Background: the nose of a racing-style drone holds a small video camera between two upright sides. This is the left one, and it is among the first things to hit the ground in a crash.

Datum: axis of the top screw, at the height of the foot; x toward the tail, in mm.
- Foot on a plate, held by two M3 screws from below at x = -8 and -1.5, entering 3.5.
- Head under a second plate at height 29.5, held by an M3 screw at x = 0, entering 4.
- The two sides' screw lines are 25.6 apart, and a camera 20 wide must fit between.
- The camera's M2 side screw lies 14.3 above the foot, around x = -3.5, and should slide about 6 fore and aft.
- Load from above: up to 16 N.
- 500 a year, light, for outdoor use.

Screws enter both narrow edges, so the material must take a thread there with little wall round it. A laminate would split. Aluminium 7075-T6 is strong and light, and it is milled from a block and anodised against weather.

The camera sets the thickness: 25.6 mm less 20 mm leaves 5.6 mm, and 5.5 mm is used. That puts 1.25 mm of wall on each side of an M3 thread. The 1.5 mm recess in the outer face starts above the foot threads and ends below the top one, so it doesn't thin these walls.

Each thread runs out into an opening: the foot threads, 4 mm long, into the window, and the top thread, 4.5 mm long, into a slot. Chips fall out, and at the foot the tap can go right through. At the top it has only the slot's 2.4 mm to run into, so that thread needs a tap with a short lead, of 2 to 3 threads (1.5 mm at most), and no long point.

The camera's slot is 8.6 × 2.3 mm, which gives an M2 screw 6.6 mm of travel. The window and recess save weight. The front edge slopes forward to a nose and has a shallow flute.

The part in FreeCAD (millimetres):

```python
"""Left cage side. The recess faces -y."""

import math

import FreeCAD as App
import Part
from FreeCAD import Vector

M3 = 3.0
M3_PITCH = 0.5
EDGE_BREAK = 0.3
LEAD_IN = 0.3  # at the mouths of the screw holes
SOLE = 6.0
ARM_T = 5.0
MIDDLE_T = 2.5
STANDOFF_L = 22.0
MIDDLE_Z = SOLE + ARM_T
DECK_Z = MIDDLE_Z + MIDDLE_T
TOP_Z = DECK_Z + STANDOFF_L
FOOT_X = (-8.0, -1.5)  # from the cage's top screw
CAGE_T = 5.5  # leaves 20.1 mm between the sides, for a standard 20 mm micro camera, or a 19 mm one with washers
CAGE_H, CAGE_BEVEL = TOP_Z - SOLE, 0.6
CAGE = [(-14.5, 0, 2), (4.8, 0, 1), (6.2, 11.0, 4), (8.8, 21.0, 3), (6.8, CAGE_H, 2), (-7.1, CAGE_H, 1), (-19.4, 5.5, 1)]
SILL, RECESS_DEPTH = 4.0, 1.5
CAGE_RECESS = [(-11.5, SILL, 1.6), (2.5, SILL, 1.6), (1.2, 12.5, 2), (3.7, 19.0, 1.6), (1.5, 21.4, 1.6), (-7.4, 21.4, 1.6), (-13.9, 9.0, 1.6)]
CAGE_WINDOW = [(-11.5, SILL, 1.2), (2.0, SILL, 1.2), (1.0, 11.3, 1.2), (-8.1, 11.3, 1.2)]
CAMERA_SLOT_AT, CAMERA_SLOT = (-3.5, 14.3), (8.6, 2.3)  # for the camera's M2 side screw
VENT_AT, VENT = (-1.5, 23.8), (8.0, 2.4)
CAGE_HOLES, CAGE_HOLE_D = [(3.9, 12.8), (5.6, 16.6), (-15.2, 5.0)], 1.6
FLUTE_SPAN, FLUTE_W, FLUTE_DEEP, FLUTE_R = (7.5, 13.5), 2.0, 1.0, 5.0  # in the sloping front edge, measured down from its upper corner
TOP_THREAD, FOOT_THREAD = CAGE_H - VENT_AT[1] - VENT[1] / 2, SILL  # each runs out into an opening


def outline(corners, y):
    """A face at y from corners (x, z, radius), which may run either way round."""
    points = [Vector(c[0], y, c[1]) for c in corners]
    arcs = []
    for i, p in enumerate(points):
        radius = corners[i][2]
        back = (points[i - 1] - p).normalize()
        ahead = (points[(i + 1) % len(points)] - p).normalize()
        half = back.getAngle(ahead) / 2
        inward = (back + ahead).normalize()
        reach = radius / math.tan(half)
        middle = p + inward * (radius / math.sin(half) - radius)
        arcs.append((p + back * reach, middle, p + ahead * reach))
    edges = []
    for arc, following in zip(arcs, arcs[1:] + arcs[:1]):
        edges.append(Part.Arc(*arc).toShape())
        edges.append(Part.LineSegment(arc[2], following[0]).toShape())
    return Part.Face(Part.Wire(edges))


def slot(a, b, radius):
    """A round-ended face parallel to XZ, with the centres of its ends at a and b."""
    along = (b - a).normalize() * radius
    side = Vector(along.z, 0, -along.x)
    return Part.Face(Part.Wire([
        Part.LineSegment(a + side, b + side).toShape(),
        Part.Arc(b + side, b + along, b - side).toShape(),
        Part.LineSegment(b - side, a - side).toShape(),
        Part.Arc(a - side, a - along, a + side).toShape(),
    ]))


def level_slot(at, size, y):
    """A slot face along x at y, from its centre (x, z) and its overall length and width."""
    centre = Vector(at[0], y, at[1])
    half = Vector((size[0] - size[1]) / 2, 0, 0)
    return slot(centre - half, centre + half, size[1] / 2)


def flute_line(off):
    """The centres of the two ends of a cage side's flute, set `off` further out from the front edge."""
    top, nose = Vector(CAGE[-2][0], 0, CAGE[-2][1]), Vector(CAGE[-1][0], 0, CAGE[-1][1])
    down = (nose - top).normalize()
    out = Vector(down.z, 0, -down.x)
    return [top + down * along + out * (FLUTE_R - FLUTE_DEEP + off) for along in FLUTE_SPAN]


def screw_hole(at, direction, depth):
    """An M3 thread hole with a 90 degree lead-in at its mouth."""
    mouth = M3 / 2 + LEAD_IN
    hole = Part.makeCylinder(M3 / 2, depth, at, direction)
    return hole.fuse(Part.makeCone(mouth, 0, mouth, at, direction))


outer = -CAGE_T / 2
through = Vector(0, CAGE_T, 0)

part = outline(CAGE, outer).extrude(through)
part = part.makeChamfer(CAGE_BEVEL, [e for e in part.Edges if e.BoundBox.YLength < 0.01])

part = part.cut(outline(CAGE_RECESS, outer).extrude(Vector(0, RECESS_DEPTH, 0)))
front = min(part.Faces, key=lambda f: f.CenterOfMass.y)
rim = [e for w in front.Wires if not w.isSame(front.OuterWire) for e in w.Edges]
part = part.makeChamfer(EDGE_BREAK, rim)

floor = outer + RECESS_DEPTH
part = part.cut(outline(CAGE_WINDOW, floor).extrude(through))
part = part.cut(level_slot(CAMERA_SLOT_AT, CAMERA_SLOT, floor).extrude(through))

part = part.cut(level_slot(VENT_AT, VENT, outer).extrude(through))
for x, z in CAGE_HOLES:
    part = part.cut(Part.makeCylinder(CAGE_HOLE_D / 2, CAGE_T, Vector(x, outer, z), Vector(0, 1, 0)))

flute = slot(*flute_line(0), FLUTE_R).translated(Vector(0, -FLUTE_W / 2, 0))
part = part.cut(flute.extrude(Vector(0, FLUTE_W, 0)))

part = part.cut(screw_hole(Vector(0, 0, CAGE_H), Vector(0, 0, -1), TOP_THREAD + M3_PITCH))
for x in FOOT_X:
    part = part.cut(screw_hole(Vector(x, 0, 0), Vector(0, 0, 1), FOOT_THREAD + M3_PITCH))

result = part.removeSplitter()
Part.show(result)
```
